A drone's hollow rear arm is open along its underside, where motor leads and a small lamp board lie. This part closes it.

- Datum: the arm's fold axis; u along the arm, v sideways, z = 0 at the top of the rotor bell.
- The opening is at least 7.1 mm wide, centred on v = 7.0. It ends in a round of 8.8 mm radius about the motor's axis, at u = 88, v = 10.1.
- The arm's underside is at z = -13.6 as far as u = 25.4, and slopes down to the bar, at z = -16.2, by u = 29.4. The pod's rim is at z = -18.
- Fixing points in the arm: u = 34 and 54 at v = 7.0, and u = 92.2 at v = 10.1. Their bosses end at z = -14.3, -13.5 and -15.6.
- The lamp board, 13 x 5.2 x 0.8 mm, shares the fixing at u = 54 and must not turn. Its diode shines down, 6 mm further out.
- The motor above needs air. It stands on the pod's floor, which air passes only by the 3 mm hole for the motor's three 0.9 mm leads.
- It carries no flight load, but meets grass and fingers. 60,000 a year.

A lid without flight load can be plain ABS, 1.1 mm thick and moulded in a straight-pull tool. It is 6.9 mm wide, which leaves 0.1 mm a side in the narrowest part of the opening.

It follows the arm's underside: level under the root, then down a slope to z = -16.7 under the bar and pod. There it stands 0.5 mm below the bar, and lies 1.3 mm inside the pod's rim. It starts at u = 8.7, clear of the eye.

At u = 34 and 54 the floor rises into cups 1.3 mm high. They sink the heads of the 1.4 mm screws, so nothing catches when the arm folds. The outer cup also carries the lamp board, and a small fence across the board's tail stops it turning with its screw. Standing alone, the fence would leave only 0.04 mm to the cup, and no mould steel can be that thin. So a web as wide as the fence, 4.4 mm, and as high as the cup, 1.3 mm, joins the two. A solid joint would be 2.2 mm thick, twice the wall, and could leave a sink mark outside. The hollow for the screw's head therefore runs on under the web, 2.2 mm wide, which leaves walls of 1.1 mm.

A 6 x 2.6 mm slot at u = 60.5 lets the light out. Three slots of 9 x 1.4 mm under the pod let air to the motor. They open 36.5 mm², but the hole for the leads has only about 5 mm² free, so that hole sets the flow. A third screw, of 1.7 mm, holds the pod end.

The part in build123d (millimetres):

```python
"""Left rear cover."""

import math
from typing import NamedTuple
from build123d import *

WALL = 1.1
DRAFT = 1
RIB_DRAFT = 0.6
GAP = 0.1
BIG, SMALL = 1.7, 1.4  # thread-forming screws
CLEAR = {BIG: 1.9, SMALL: 1.6}
HEAD_ROOM = {BIG: 3.7, SMALL: 3.1}
LAMP_BOARD, LAMP_BOARD_END, LAMP_LED = (13, 5.2, 0.8), 2.6, 6


class Arm(NamedTuple):
    """A left arm. u runs from the pivot along the arm and v away from the face that folds against the body; heights are from the bell's top."""
    x: float
    y: float
    z: float
    heading: float
    hand: int
    fold: float
    reach: float
    offset: float
    inner: float
    outer: float
    top: float
    root: float
    ramp: tuple
    step: tuple
    bevel: float
    rotor: float
    swing: tuple


FRONT = Arm(26, -37, 52.5, heading=-27.5, hand=-1, fold=115, reach=85.8, offset=11.1, inner=1.8, outer=13.3, top=-5.8, root=-15,
            ramp=(20, 14.4), step=(22, 25), bevel=0.6, rotor=59, swing=(-3, -8.5))
REAR = Arm(25.5, 35, 23.5, heading=29, hand=1, fold=120, reach=88, offset=10.1, inner=2.2, outer=11.8, top=-4.8, root=-13.6,
           ramp=(22.4, 14.6), step=(25.4, 29.4), bevel=1.3, rotor=120, swing=(-1.5, -0.5))
EYE = 5.7
ELBOW = 10.5
POD = 10
POD_BOTTOM = -18
POD_FLOOR = -10.5
COVER_LOW = -16.7
COVER = 1.1
COVER_SCREWS, CUP_DEPTH, POD_SCREW = (34, 54), 1.3, 4.2
LEG_TOP = (6.3, 13.5, 3.6)


def plate(points):
    """A flat face through (x, y) or (x, y, corner radius)."""
    corners = []
    for before, here, after in zip([points[-1], *points], points, [*points[1:], points[0]]):
        p, radius = Vector(*here[:2]), here[2] if len(here) > 2 else 0
        a, b = (Vector(*before[:2]) - p).normalized(), (Vector(*after[:2]) - p).normalized()
        half = math.radians(a.get_angle(b)) / 2
        corners.append([p + a * (radius / math.tan(half)), p + (a + b).normalized() * (radius / math.sin(half) - radius), p + b * (radius / math.tan(half))] if radius else [p])
    edges = []
    for corner, following in zip(corners, [*corners[1:], corners[0]]):
        edges += [Edge.make_three_point_arc(*corner)] if len(corner) > 1 else []
        edges += [Edge.make_line(corner[-1], following[0])] if (corner[-1] - following[0]).length > 1e-6 else []
    return facing_up(Wire(edges))


def facing_up(wire):
    face = Face(wire)
    return face if face.normal_at().Z > 0 else Face(Wire([edge.reversed(True) for edge in wire.order_edges()[::-1]]))


def oblong(x0, x1, y0, y1, radius=0.0):
    return plate([(x0, y0, radius), (x1, y0, radius), (x1, y1, radius), (x0, y1, radius)])


def straight(face, z0, z1):
    return Solid.extrude(face.moved(Pos(0, 0, z0)), (0, 0, z1 - z0))


def tapered(face, z0, z1, draft=DRAFT):
    """The face at z0, narrowing toward z1."""
    solid = Solid.extrude_taper(face, (0, 0, abs(z1 - z0)), draft)
    return (solid if z1 > z0 else solid.mirror(Plane.XY)).moved(Pos(0, 0, z0))


def rib(x0, x1, y0, y1, root, tip):
    return tapered(oblong(x0, x1, y0, y1), root, tip, RIB_DRAFT)


def along(profile, y0, y1):
    """An (x, z) profile drawn out along y."""
    return Plane.XZ * straight(plate(profile), -y1, -y0)


def rod(x, y, z0, z1, d):
    return Solid.make_cylinder(d / 2, abs(z1 - z0), Plane((x, y, min(z0, z1))))


def cone(x, y, z0, z1, d0, d1):
    return Solid.make_cone(d0 / 2, d1 / 2, abs(z1 - z0), Plane((x, y, z0), z_dir=(0, 0, z1 - z0)))


def post(x, y, root, tip, d):
    """A drafted boss or core pin, d across at its tip."""
    return cone(x, y, root, tip, d + 2 * abs(tip - root) * math.tan(math.radians(RIB_DRAFT)), d)


def counterbore(x, y, mouth, seat, end, size):
    return post(x, y, mouth, seat, HEAD_ROOM[size]).fuse(post(x, y, end, seat, CLEAR[size] - 0.1))


def polar(radius, angle):
    return radius * math.cos(math.radians(angle)), radius * math.sin(math.radians(angle))


def lamp_fence(root, tip):
    """Lies across the tail of a lamp board, which so can't turn with its screw."""
    return rib(-LAMP_BOARD_END - 1.15, -LAMP_BOARD_END - 0.05, -2.2, 2.2, root, tip)


def arm_outline(arm, wall):
    eye, pod, inner, outer = EYE - wall, POD - wall, arm.inner + wall, arm.outer - wall
    elbows = [Vector(ELBOW - 0.4 * wall, inner), Vector(ELBOW + 0.5 * wall, outer)]
    touch = [Vector(*polar(eye, math.degrees(math.atan2(p.Y, p.X) + way * math.acos(eye / p.length)))) for p, way in zip(elbows, (-1, 1))]
    ends = [Vector(arm.reach - math.sqrt(pod**2 - (v - arm.offset) ** 2), v) for v in (inner, outer)]
    face = facing_up(Wire([Edge.make_line(touch[0], elbows[0]), Edge.make_line(elbows[0], ends[0]), Edge.make_three_point_arc(ends[0], (arm.reach + pod, arm.offset), ends[1]),
                           Edge.make_line(ends[1], elbows[1]), Edge.make_line(elbows[1], touch[1]), Edge.make_three_point_arc(touch[1], (-eye, 0), touch[0])]))
    return face.fillet_2d(2.5 + wall, [v for v in face.vertices() if v.X > arm.reach / 2])


def arm_profile(arm, low):
    """The underside of root and bar, as u, z."""
    return [(-40, arm.root), (arm.step[0], arm.root), (arm.step[1], low)]


def cover_screws(arm):
    return [(u, (arm.inner + arm.outer) / 2) for u in COVER_SCREWS]


arm = REAR

profile = [*arm_profile(arm, COVER_LOW), (arm.reach + (LEG_TOP[0] - GAP if arm is FRONT else POD), COVER_LOW)]
profile[0] = (EYE + 3, arm.root)
(_, v), (lamp, _) = cover_screws(arm)
with BuildPart() as cover:
    add(straight(arm_outline(arm, WALL + 0.25), POD_BOTTOM, 0))
    add(along([*profile, *((u + 0.4 * (0 < k < 3), z + COVER) for k, (u, z) in enumerate(profile[::-1]))], -30, 30), mode=Mode.INTERSECT)
    add([post(u, v, COVER_LOW + COVER, COVER_LOW + COVER + CUP_DEPTH, 5.2) for u in COVER_SCREWS])
    add(Pos(lamp, v) * lamp_fence(COVER_LOW + COVER, COVER_LOW + COVER + CUP_DEPTH + LAMP_BOARD[2]))
    add(Pos(lamp, v) * rib(-LAMP_BOARD_END - 0.6, 0, -2.2, 2.2, COVER_LOW + COVER, COVER_LOW + COVER + CUP_DEPTH))  # web from fence to cup: the gap is too thin for steel
    add(Pos(lamp, v) * rib(-LAMP_BOARD_END - 0.05, 0, WALL - 2.2, 2.2 - WALL, COVER_LOW, COVER_LOW + CUP_DEPTH), mode=Mode.SUBTRACT)  # hollow under the web, to keep the wall even
    add([counterbore(u, v, COVER_LOW, COVER_LOW + CUP_DEPTH, POD_FLOOR, SMALL) for u in COVER_SCREWS] + [rod(arm.reach + POD_SCREW, arm.offset, COVER_LOW, 0, CLEAR[BIG])], mode=Mode.SUBTRACT)
    with BuildSketch(Plane.XY.offset(COVER_LOW)):
        with Locations((lamp + LAMP_LED + 0.5, v)):
            SlotOverall(6, 2.6)  # the lamp shines through here
        with Locations((arm.reach - 2.5, arm.offset)):
            with GridLocations(3, 1, 3, 1):
                SlotOverall(9, 1.4, rotation=90)  # air for the motor
    extrude(amount=COVER, mode=Mode.SUBTRACT)

result = cover.part
```
